- Carries the two folding blades of a drone's propeller on top of the motor. Datum: the rotor's axis and the motor's flat top face.
- Motor: a 4 mm nose stands 2.5 mm up on the axis. Two M3 threads lie 5 mm either side of it, on the line of the blades.
- Blades turn on 6 mm steel posts, 18.5 mm either side. Each post has a 7.5 x 0.8 mm head underneath, which must clear the motor.
- Blade roots are 20 mm round about the posts, which the yoke must clear as they turn. With their washers, they fill the height from 4 to 13.8 mm. A plate across the posts sits on top.
- Blade shanks are 18 mm wide and must stop at 95° either way.
- Each blade pulls outward with up to 1.55 kN and lifts 40 N.
- Outdoors, 960 a year.

The two blades pull against each other, so the yoke is mainly a short tie bar. I mill it from 7075: 54 x 17 mm with round ends, 4 mm thick. At a post's hole, with the recess for its head taken out, 42 mm² is left. Even if the yoke took the whole 1.55 kN, that is 37 MPa of straight pull, and the plate above keeps the posts from bending it much.

The recess is 1 mm deep for a 0.8 mm head, so the posts stay off the motor. The posts are pressed in, and 3 mm of seat remains for them.

Between the blades two lugs rise to 13.8 mm. Their end faces lean 5°, so that a shank folded to 95° lands flat on them and not on a corner. The lugs also support the top plate in the middle, and they leave an 8.8 mm lane between them for the screw heads. Their rounded inner corners stand 10.6 mm from the axis of the nearer post, so the blade roots, 10 mm in radius, turn past them with 0.6 mm to spare. The seating face and every hole are cut in one set-up, which keeps the posts even about the centre bore and helps the balance.

CAD program (CadQuery, mm):

```python
"""Propeller yoke."""

import math
import cadquery as cq

M3_CLEAR = 3.4
EDGE = 0.3  # broken edges
NOSE_D = 4
PROP_D = 457
PIVOT_X = 18.5
PROP_SCREW_X = 5
FORK_W, FORK_T = 17, 4
FORK_L = 2 * PIVOT_X + FORK_W
PIVOT_D = 6
PIVOT_RECESS = (8, 1)
EYE_T = 8
WASHER_T = 0.5
SPRING_ROOM = 0.8
SPRING_Z = FORK_T + EYE_T + 2 * WASHER_T
FORK_TOP = SPRING_Z + SPRING_ROOM
STOP_Y, STOP_R = 4.4, 0.5  # lugs that stop a folded blade
FOLD = (-95, 95)
BLADE_ROWS = [
    (19, 9, -9, 5, 0, 1),
    (24, 9, -9, 5, 0, 1),
    (30, 9, -9, 5, 0, 1),
    (38, 10, -10.5, 4.8, 0.15, 0.75),
    (48, 11.5, -13.5, 4.5, 0.45, 0.4),
    (59, 13, -16.5, 4.4, 0.72, 0.15),
    (70, 14.5, -19, 4.3, 0.88, 0.03),
    (80, 15, -20.5, 4.2, 0.96, 0),
    (91, 15.5, -20, 4, 1, 0),
    (105, 15.5, -18.5, 3.8, 1, 0),
    (122, 15, -16.5, 3.5, 1, 0),
    (140, 14.5, -14.5, 3.2, 1, 0),
    (160, 13.5, -12.5, 2.9, 1, 0),
    (180, 12.5, -10.5, 2.6, 1, 0),
    (198, 11.5, -8.5, 2.3, 1, 0),
    (212, 10.5, -7, 2.1, 1, 0),
    (221, 9.5, -6, 1.9, 1, 0),
    (226, 8, -5, 1.7, 1, 0),
    (PROP_D / 2, 5, -3, 1.5, 1, 0),
]
PROP_SCREWS = [(PROP_SCREW_X, 0), (-PROP_SCREW_X, 0)]
PIVOTS = [(PIVOT_X, 0), (-PIVOT_X, 0)]


def stop_lugs():
    """Their end faces lie flat along the shank of a folded blade."""
    lean, shank = math.radians(FOLD[1] - 90), BLADE_ROWS[0][1] + 0.03
    inner, outer = (PIVOT_X - shank / math.cos(lean) - y * math.tan(lean) for y in (STOP_Y, FORK_W / 2))
    lug = (
        cq.Workplane("XY")
        .polyline([(inner, STOP_Y), (outer, FORK_W / 2), (-outer, FORK_W / 2), (-inner, STOP_Y)])
        .close()
        .extrude(FORK_TOP)
        .edges("|Z")
        .fillet(STOP_R)
    )
    return lug.union(lug.mirror("XZ"))


yoke = (
    cq.Workplane("XY")
    .slot2D(FORK_L, FORK_W)
    .extrude(FORK_T)
    .union(stop_lugs())
    .faces("<Z")
    .workplane(origin=(0, 0, 0))
    .pushPoints(PROP_SCREWS)
    .hole(M3_CLEAR)
    .faces("<Z")
    .workplane(origin=(0, 0, 0))
    .pushPoints(PIVOTS)
    .cboreHole(PIVOT_D, PIVOT_RECESS[0], PIVOT_RECESS[1])
    .faces("<Z")
    .workplane(origin=(0, 0, 0))
    .cskHole(NOSE_D, NOSE_D + 2 * EDGE, 90)
)

result = yoke
```
